A welding wire buffer, 0.6 kg and 350 mm long, rides on the side of a robot's upper arm, and this part holds it there. The arm offers a round flat boss of 40 mm diameter with two M6 threads 22 mm apart; the buffer has two M6 threads in its back, 104 mm apart, on a parallel line 51 mm farther out. The hose can pull with 100 N at the buffer's end, 230 mm from the middle between its screws, while the arm swings. Forty are needed in a year.

Both neighbours have flat faces that look at each other, so a flat plate between them will do. It is laser-cut from 8 mm S235 and needs no bend.

Its shape follows the two screw pairs. It starts 44 mm wide at the boss and widens to 140 mm at the buffer, with 18 mm from each outer hole's centre to the plate's end. All corners are rounded to 8 mm.

The hose's pull turns the plate about the boss: 100 N x 230 mm = 23 N m, or about 1 kN across each of two screws 22 mm apart. M6 screws hold that by friction.

The buffer is screwed on from behind, before the plate goes on the arm. Those screws lie 51 mm out, beyond the boss's 20 mm radius, so their heads have room beside it. The boss's screws go in from the front.

The model, in build123d:

```python
"""Buffer arm. The side toward the robot's arm lies on z = 0, and y points from the boss out to the buffer; the boss's middle is at y = 80."""

import math
from collections import namedtuple
from build123d import *

CLEAR = {3: 3.4, 4: 4.5, 5: 5.5, 6: 6.6, 8: 9, 10: 11, 12: 13.5, 16: 17.5, 20: 22}  # ISO 273, medium
COUNTERBORE = {3: 6.5, 4: 8, 5: 10, 6: 11, 8: 15, 10: 18, 12: 20, 16: 26}  # DIN 974
PITCH = {3: 0.5, 4: 0.7, 5: 0.8, 6: 1, 8: 1.25, 10: 1.5, 12: 1.75, 16: 2, 18: 1, 20: 2.5}  # ISO 261; coarse, but for the fine thread M18 x 1
RUN_OUT, DRILL_POINT = 3, 118  # pitches drilled past a blind thread; degrees
LEAD_IN = 0.5
SKIM = 8
REAM_RUN_OUT = 1  # drilled past a blind reamed hole
WAYS = {"+x": Vector(1, 0, 0), "-x": Vector(-1, 0, 0), "+y": Vector(0, 1, 0), "-y": Vector(0, -1, 0), "+z": Vector(0, 0, 1), "-z": Vector(0, 0, -1)}
ON = (Align.CENTER, Align.CENTER, Align.MIN)
MIDDLE = (0, 0)
Holes = namedtuple("Holes", "side spots d depth thread blind sink fit", defaults=[False])
Seat = namedtuple("Seat", "side spot d depth cored inner fit")
Flat = namedtuple("Flat", "side spot length width")
Track = namedtuple("Track", "side along spot far depth")


def spot(side, level, point):
    """A point of the face that looks toward side; point holds the other two coordinates, in the order x, y, z."""
    k = "xyz".index(side[1])
    return Vector(*point[:k], level, *point[k:])


def cleared(side, level, points, thread, depth, sink=0):
    """Clearance holes for screws, counterbored sink deep."""
    return Holes(side, [spot(side, level, p) for p in points], CLEAR[thread], depth, thread, False, sink)


def grid(us, vs):
    return [(u, v) for u in us for v in vs]


def row(count, pitch, centre=0):
    return [centre + (k - (count - 1) / 2) * pitch for k in range(count)]


BUFFER_LUG_Z = 80
BUFFER_LUG_SCREWS = row(2, 22)
BUFFER_ARM, BUFFER_ARM_T, BUFFER_SCREWS = [(-22, 62), (22, 62), (70, 116), (70, 146), (-70, 146), (-70, 116)], 8, grid(row(2, 104), [131])
BUFFER_ARM_HOLES = [cleared("+z", BUFFER_ARM_T, grid(BUFFER_LUG_SCREWS, [BUFFER_LUG_Z]), 6, BUFFER_ARM_T), cleared("-z", 0, BUFFER_SCREWS, 6, BUFFER_ARM_T)]


def at(origin=(0, 0, 0), up="+z", along=None):
    """A place: where a piece's origin lies, and where its z and x point."""
    return Plane(origin, WAYS[along or ("+y" if up[1] == "x" else "+x")], WAYS[up]).location


def machine(cuts):
    for cut in cuts:
        if isinstance(cut, Flat):
            with Locations(at(cut.spot, cut.side)):
                Box(cut.length, cut.width, SKIM, align=ON, mode=Mode.SUBTRACT)
            continue
        if isinstance(cut, Track):
            across = cut.far + WAYS[cut.side] * cut.depth - cut.spot
            with Locations(cut.spot + across / 2):
                Box(*map(abs, across), mode=Mode.SUBTRACT)
            continue
        r = cut.d / 2
        if isinstance(cut, Seat):
            mouth = [(r + LEAD_IN + 0.2, 0.2), (r, -LEAD_IN)] if cut.fit else [(r, 0.2 if cut.depth else SKIM)]
            outline, spots = [*mouth, (r, -cut.depth), (0, -cut.depth)], [cut.spot]
        else:
            mouth = [(COUNTERBORE[cut.thread] / 2, 0), (COUNTERBORE[cut.thread] / 2, -cut.sink), (r, -cut.sink)] if cut.sink else [(r, 0)]
            outline, spots = [*mouth, (r, -cut.depth), (0, -cut.depth)], cut.spots
            if cut.blind:
                core, deep = (r, cut.depth + REAM_RUN_OUT) if cut.fit else (tap_drill(cut.thread) / 2, cut.depth + RUN_OUT * PITCH[cut.thread])
                outline[-1 - cut.fit:] = [(core, -cut.depth), (core, -deep), (0, -deep - drill_tip(2 * core))][cut.fit:]
        with Locations(*(at(p, cut.side) for p in spots)):
            add(revolved([(0, outline[0][1]), *outline]), mode=Mode.SUBTRACT)


def tap_drill(thread):
    return round(thread - PITCH[thread] + 0.01, 1)


def drill_tip(d):
    return d / 2 / math.tan(math.radians(DRILL_POINT / 2))


def revolved(profile, axis="z", centre=MIDDLE):
    with BuildPart() as part:
        with BuildSketch(Plane.XZ) as half:
            Polygon(*(p[:2] for p in profile), align=None)
            for p in profile:
                if len(p) > 2:
                    fillet(half.vertices().sort_by_distance(p[:2])[0], p[2])
        revolve(axis=Axis.Z)
    return at(spot("+" + axis, 0, centre), "+" + axis) * part.part


with BuildPart() as part:
    with BuildSketch() as outline:
        Polygon(*BUFFER_ARM, align=None)
        fillet(outline.vertices(), 8)
    extrude(amount=BUFFER_ARM_T)
    machine(BUFFER_ARM_HOLES)

result = part.part
```
